Each side of a robot's wrist fork has a shallow pocket, one with a belt drive and the other with cables. Both need closing, preferably by one and the same part. Origin on the wrist axis, z towards the tool, y outward from the fork's middle.

- Flat seat at y 37, from a collar at z −128 to a round tip of about 40 mm radius. It is about 93 mm wide at the collar, which stands out to y 52 with its edges rounded to 10 mm.
- M3 threads 6.5 mm deep at x ±24, z 24; x ±36, z −45; x ±39.5, z −120.
- Pulley and shaft on the wrist axis reach y 44.5. A motor shaft at x 16, z −93 reaches y 47.
- On the cable side a clamp reaches y 44.2.
- The complete fork rolls about its long axis inside a cylinder of 69.5 mm radius.
- IP40; removed for belt changes.
- 2,000 a year.

Two thousand a year of one thin, rounded shell points to injection moulding, here in ABS with a 2.2 mm wall. The shape and its six screws are symmetrical about the long axis, so one mould serves both sides.

What lies underneath sets the height. At the wrist the shell stands 10.5 mm above its seat, which leaves 0.8 mm over pulley and shaft. Towards the collar it rises to 15 mm, because the motor shaft comes 10 mm out there. Edges rounded to 10 mm keep the fork's corners inside the rolling cylinder.

The collar end is open, since the casting closes it, with a seam of 0.4 mm, well under IP40's 1 mm. Screw heads sink into wells 6.2 mm wide. Their floors are 2.5 mm thick, so an M3 screw 8 mm long has 5.5 mm in the metal and does not reach the bottom of its thread.

The part in build123d (millimetres):

```python
"""Fork cover, laid on its seat: z = 0 is the fork's y 37, z points outward from the fork and y towards the tool."""

import math
from collections import defaultdict, namedtuple
from functools import cache
from build123d import *

FOREARM = 300
CLEAR = {3: 3.4, 4: 4.5, 5: 5.5, 6: 6.6, 8: 9}


def both_sides(*spots):
    return [(way * u, v) for u, v in spots for way in (1, -1)]


DRAFT = 2
COVER_WALL, SEAM, WELL_D, WELL_FLOOR, COVER_BOSS = 2.2, 0.4, 6.2, 2.5, 10.5
BARREL_Y = 52
ELBOW_END = 164
FOREARM_R = 48
FOREARM_EDGE = 10
FORK_ROOT, FORK_Y, FORK_R, FORK_SEAT = ELBOW_END + 1 - FOREARM, 47.5, 41, 37
FORK_COLLAR = FORK_ROOT + 7
FORK_SIDE = ((0, 0, FORK_R), (18.5 - FOREARM_R, FORK_ROOT - 30, 20), (FOREARM_R - 18.5, FORK_ROOT - 30, 20))
FORK_FLANK = ((BARREL_Y - 10, -200, 10), (BARREL_Y - 60, -85, 60), (FORK_Y + 60, -45, -60), (FORK_Y - 10, 60, 10))
FORK_SCREWS = both_sides((24, 24), (36, -45), (39.5, -120))
UP = (Align.CENTER, Align.CENTER, Align.MIN)


def contour(circles, inset=0.0):
    """The face inside a string drawn taut round the circles."""
    rings = [(Vector(u, v), r - inset) for u, v, r in circles]
    normals = [math.atan2((b - a).Y, (b - a).X) - math.acos((ra - rb) / (b - a).length) for (a, ra), (b, rb) in zip(rings, rings[1:] + rings[:1])]
    arcs = []
    for k, (centre, r) in enumerate(rings):
        sweep = (normals[k] - normals[k - 1]) % math.tau - (math.tau if r < 0 else 0)
        arcs.append([centre + Vector(math.cos(t), math.sin(t)) * r for t in (normals[k - 1] + sweep * f for f in (0, 0.5, 1))])
    return Face(Wire([edge for a, b in zip(arcs, arcs[1:] + arcs[:1]) for edge in (Edge.make_three_point_arc(*a), Edge.make_line(a[2], b[0]))]))


def drafted(face, half):
    """A side view drawn out to both sides of the parting at y = 0, with draft."""
    with BuildPart() as slab:
        extrude(Plane.XZ * face, amount=half, taper=DRAFT)
        mirror(about=Plane.XZ)
    return slab.part


def block(x0, x1, y0, y1, z0, z1, mode=Mode.ADD):
    with Locations(((x0 + x1) / 2, (y0 + y1) / 2, (z0 + z1) / 2)):
        Box(abs(x1 - x0), abs(y1 - y0), abs(z1 - z0), mode=mode)


def turned(profile, mode=Mode.ADD):
    """Revolves a profile of (diameter, z) about z."""
    revolve(Face(Wire.make_polygon([(d / 2, 0, z) for d, z in profile])), Axis.Z, mode=mode)


def corners(part, keep=lambda p: True):
    """The edges at which faces meet at more than 20 degrees, among those whose middle passes keep."""
    faces = defaultdict(list)
    for face in part.faces():
        for edge in face.edges():
            faces[edge].append(face)
    return [e for e, f in faces.items() if len(f) == 2 and keep(e @ 0.5) and f[0].normal_at(e @ 0.5).get_angle(f[1].normal_at(e @ 0.5)) > 20]


@cache
def fork_skin(inset=0.0):
    with BuildPart() as skin:
        add(drafted(contour(FORK_SIDE, inset), BARREL_Y + 2))
        extrude(Plane.YZ * contour([*FORK_FLANK, *((-y, z, r) for y, z, r in FORK_FLANK[::-1])], inset), amount=60, both=True, mode=Mode.INTERSECT)
        fillet(corners(skin.part), FOREARM_EDGE - inset)
    return skin.part


Cover = namedtuple("Cover", "outer room screws")
FORK_COVER_AT = Plane((0, FORK_SEAT, 0), x_dir=(-1, 0, 0), z_dir=(0, 1, 0)).location


def from_skin(skin, at, start, end, screws):
    """The cover that is cut from a link's skin above its seat, between two places along the link."""
    forms = []
    for inset, past in ((0, 0), (COVER_WALL, 1)):
        with BuildPart() as form:
            add(at.inverse() * skin(inset))
            block(-100, 100, start - past, end + past, -past, 100, Mode.INTERSECT)
        forms.append(form.part)
    return Cover(*forms, screws)


def cover_room(cover):
    """The room under a cover, less its screw bosses."""
    with BuildPart() as room:
        add(cover.room)
        with Locations(*cover.screws):
            Cone(COVER_BOSS / 2, COVER_BOSS / 2 + 1, 40, align=UP, mode=Mode.SUBTRACT)
    return room.part


def screw_wells(cover):
    with BuildPart(mode=Mode.PRIVATE) as well:
        turned([(0, 0), (CLEAR[3], 0), (CLEAR[3] + 0.1, WELL_FLOOR), (WELL_D, WELL_FLOOR), (WELL_D + 1.4, 40), (0, 40)])
    return [Pos(*spot) * well.part for spot in cover.screws]


def fork_cover_form():
    return from_skin(fork_skin, FORK_COVER_AT, FORK_COLLAR + SEAM, 100, FORK_SCREWS)


cover = fork_cover_form()

with BuildPart() as moulding:
    add(cover.outer)
    add(cover_room(cover), mode=Mode.SUBTRACT)
    add(screw_wells(cover), mode=Mode.SUBTRACT)

result = moulding.part
```
